One of a robot's wrist axes is driven by a pinion shaft that lies beside the wrist's main axis, 67.5 mm from it. z runs backward along both.

- Driven ring gear: 72 teeth, module 1.5, 20°, z = 115 to 128. Ratio 4:1.
- Two other ring gears on the main axis, 111 mm across, lie at z = 96 to 113 and 146 to 154. The shaft must pass them.
- Bearings: needle cup for a 10 mm journal, z = 84 to 94; ball bearing of 15 mm bore, z = 162 to 169, fitted from behind.
- A coupling with a 14 mm bore and a 5 mm keyway starts at z = 187.
- Torque 29 N m steady, 56 N m at peak, reversing; up to 420 rpm.
- Greased. Hardened teeth can't be ground. 400 a year.

Centre distance and ratio give 18 teeth, 30 mm across the tips. They are as wide as the ring gear's, 13 mm, since another gear runs only 2 mm away. At peak they carry 56 / 0.0135 = 4.1 kN.

The other two ring gears come within 12 mm of the shaft's centre, so pinion and shaft can't share one diameter. An 18 mm shaft leaves 3 mm there. It also forms the shoulder for the ball bearing.

From there the steps only get smaller toward the rear, 15 mm and then 14 mm, so bearing and coupling slide on. A 28 mm keyseat, 3 mm deep, backs up the coupling's shrink fit. It leaves an 11 mm round core in the 14 mm end, which sees 16 × 56 / (π × 0.011³) = 214 MPa in torsion at peak.

Shaft and teeth are one piece of 16MnCr5, turned, hobbed and case-hardened. The teeth are cut 0.06 mm thin to allow for distortion. The journals are ground, and the needles run straight on the hardened nose.

The part in CadQuery (millimetres):

```python
"""J5 pinion."""

import math
import cadquery as cq

OUTER = 1400  # J3 to where J5 crosses J4
SLIP, GRIP = 0.02, 0.01  # on the radius: off a spigot, onto a bearing seat


class Key:
    """A DIN 6885 A parallel key on the +x side of a shaft of radius r: sunk is its keyseat's depth, z its middle."""

    def __init__(self, width, height, length, sunk, r, z):
        self.width = width
        self.height = height
        self.length = length
        self.sunk = sunk
        self.r = r
        self.z = z


def polar(r, angle):
    return r * math.cos(math.radians(angle)), r * math.sin(math.radians(angle))


STUB = 14
ELBOW_FRONT = 302
MOUNT_BACK = 180
PINION_BEARING = (15, 28, 7)
NEEDLE_CUP = (10, 14, 10)
NEEDLE_RACE = NEEDLE_CUP[0] - 0.004
WEB, PLATE_Z = (84, 94), 166
RING_MODULE = 1.5
PINION_TEETH = 18
RINGS = {"J4": (96, 113), "J5": (115, 128), "J6": (146, 154)}  # where the teeth lie
BACKLASH = 0.06
JAW = (48, 66, 26)
GEARHEAD_NECK = 15
JAW_Z = OUTER - ELBOW_FRONT - GEARHEAD_NECK - JAW[1]
SHAFT_ENDS = (MOUNT_BACK + 7, JAW_Z + JAW[2] - 2)
PINION_KEY = Key(5, 5, 28, 3, STUB / 2, SHAFT_ENDS[0] + 17)


def half_tooth(module, teeth, r, backlash=BACKLASH):
    """Half the angle that a 20 degree involute tooth spans at radius r."""
    pitch_r = module * teeth / 2
    involute = lambda radius: math.tan(a := math.acos(min(1, pitch_r * math.cos(math.radians(20)) / radius))) - a
    return math.degrees((math.pi * module / 2 - backlash) / 2 / pitch_r + involute(pitch_r) - involute(r))


def tip_r(module, teeth):
    return module * (teeth / 2 + 1)


def tooth_gaps(module, teeth, z0, z1, backlash=BACKLASH):
    """What to cut from a blank to leave its teeth."""
    root, tip = module * (teeth / 2 - 1.25), tip_r(module, teeth) + 0.05
    foot = max(root, module * teeth / 2 * math.cos(math.radians(20)))
    middle_r = (foot + tip) / 2

    def flank(r, side, k):
        return polar(r, 360 * k / teeth + side * half_tooth(module, teeth, r, backlash))

    gaps = cq.Workplane("XY", origin=(0, 0, z0)).circle(tip + 1).moveTo(*flank(root, -1, 0))
    for k in range(teeth):
        if k > 0:
            gaps = gaps.lineTo(*flank(root, -1, k))
        if foot > root:
            gaps = gaps.lineTo(*flank(foot, -1, k))
        gaps = (
            gaps.threePointArc(flank(middle_r, -1, k), flank(tip, -1, k))
            .lineTo(*flank(tip, 1, k))
            .threePointArc(flank(middle_r, 1, k), flank(foot, 1, k))
        )
        if foot > root:
            gaps = gaps.lineTo(*flank(root, 1, k))
    return gaps.close().extrude(z1 - z0)


def keyseat(key):
    floor = cq.Plane(origin=(key.r - key.sunk, 0, key.z), xDir=(0, 0, 1), normal=(1, 0, 0))
    return cq.Workplane(floor).slot2D(key.length, key.width).extrude(key.height)


PINION_END, PINION_TOP = STUB + 0.03, PINION_KEY.z + PINION_KEY.length / 2 + 4  # s6, and where it ends
axis = "J5"

(z0, z1), r, nose, seat = RINGS[axis], tip_r(RING_MODULE, PINION_TEETH), NEEDLE_RACE / 2, PLATE_Z - 4
journal, end = PINION_BEARING[0] / 2 + GRIP / 2, PINION_TOP

# Half section, (radius, z)
section = [
    (0, WEB[0] + 0.5),
    (nose - 0.5, WEB[0] + 0.5),
    (nose, WEB[0] + 1),
    (nose, WEB[1] + 0.1),
    (9, WEB[1] + 0.1),
    (9, z0),
    (r, z0),
    (r, z1),
    (9, z1),
    (9, seat),
    (journal, seat),
    (journal, seat + 8),
    (journal - SLIP, seat + 8.4),
    (journal - SLIP, SHAFT_ENDS[0]),
    (PINION_END / 2, SHAFT_ENDS[0]),
    (PINION_END / 2, end - 1),
    (PINION_END / 2 - 1, end),
    (0, end),
]
pinion = (
    cq.Workplane("XZ")
    .polyline(section)
    .close()
    .revolve(360, (0, 0, 0), (0, 1, 0))
    .cut(tooth_gaps(RING_MODULE, PINION_TEETH, z0, z1))
    .cut(keyseat(PINION_KEY))
)

result = pinion
```
